Pipe turning rolls carry the pipe on wheels whose carriers slide along a beam. This is the rear side of an idler wheel's carrier. Heights are from the wheel's axis, widths from its mid-plane.

- Axle: 19.96 mm, with a flat 8.3 mm below its centre at this end. Bearing drag must not turn it.
- Wheel load: 10.3 kN, 30° from the upright, half of it on each side of the carrier.
- A 16 mm locating pin passes 92 mm below the axis and 45 mm inboard. One carrier must suit both ends of the beam.
- A 12 x 16 mm bar on the outer face rests on the beam's rail, its underside 53 mm below the axis.
- Cross plates to the front side end 45 mm from the mid-plane.
- Room: the beam's plate is 53 mm from the mid-plane, its nearest web 82 mm along from the axis. Jack parts reach up to 133 mm below the axis.
- Pipes of 60 to 813 mm may touch only the 152 mm wheel.
- 900 a year.

A flat plate does all of this, so it is laser cut from 6 mm S355 with its holes. Standing against the cross plates, it ends 51 mm from the mid-plane and leaves 2 mm to the beam.

The axle hole is 20.3 mm with a flat left in it, 8.47 mm below centre. That matches the axle's flat with 0.17 mm to spare and stops the axle turning without another piece. The axle rests on this flat, 11 mm wide, with 5,150 N x cos 30° / (11 x 6 mm) = 68 MPa.

There are two 17 mm pin holes, 45 mm either side of the axis, so the carrier works at either end of the beam. Half of the 5.1 kN outward push gives 2,570 N / (16 x 6 mm) = 27 MPa there.

The plate is 160 mm long, which leaves 2 mm to the nearest web. Its lower edge, 117 mm down, clears the jack by 16 mm. The top is a 32 mm radius round the axle, 44 mm inside the tread, and slopes away to both ends.

The model, in CadQuery:

```python
"""Rear carrier cheek.

The origin is on the wheel's axis, in the middle of the plate's thickness, 48 mm behind the wheel's mid-plane; y is up.
HOLE_Z and AXLE_Z are heights above the floor with the beam lowered.
"""

import math
import cadquery as cq

PLATE = 6
HOLE_D = 17
HOLE_Z = 533
AXLE_Z, PIN_OFFSET, CARRIER_L = 625, 45, 160
CARRIER_LOW = -117
CHEEK_EAVE = -20
PEAK_R = 32
PIN_Z = HOLE_Z - AXLE_Z
AXLE_D = 20
AXLE_SHANK, AXLE_HOLE = AXLE_D - 0.04, AXLE_D + 0.3
AXLE_FLAT = 8.3


def peak(x, y, radius):
    """Where the line from (x, y), on the right, touches the top of a circle about the origin."""
    angle = math.atan2(y, x) + math.acos(radius / math.hypot(x, y))
    return radius * math.cos(angle), radius * math.sin(angle)


flat = True

half = CARRIER_L / 2
x, y = peak(half, CHEEK_EAVE, PEAK_R)
cheek = (
    cq.Workplane("XY")
    .moveTo(-x, y)
    .lineTo(-half, CHEEK_EAVE)
    .lineTo(-half, CARRIER_LOW)
    .lineTo(half, CARRIER_LOW)
    .lineTo(half, CHEEK_EAVE)
    .lineTo(x, y)
    .threePointArc((0, PEAK_R), (-x, y))
    .close()
    .pushPoints([(0, 0)])
    .circle(AXLE_HOLE / 2)
    .pushPoints([(-PIN_OFFSET, PIN_Z), (PIN_OFFSET, PIN_Z)])
    .circle(HOLE_D / 2)
    .extrude(PLATE / 2, both=True)
)
if flat:
    flat_y = -AXLE_FLAT - (AXLE_HOLE - AXLE_SHANK) / 2
    cheek = cheek.union(
        cq.Workplane("XY").box(AXLE_D, PLATE, PLATE).translate((0, flat_y - PLATE / 2, 0))
    )

result = cheek
```
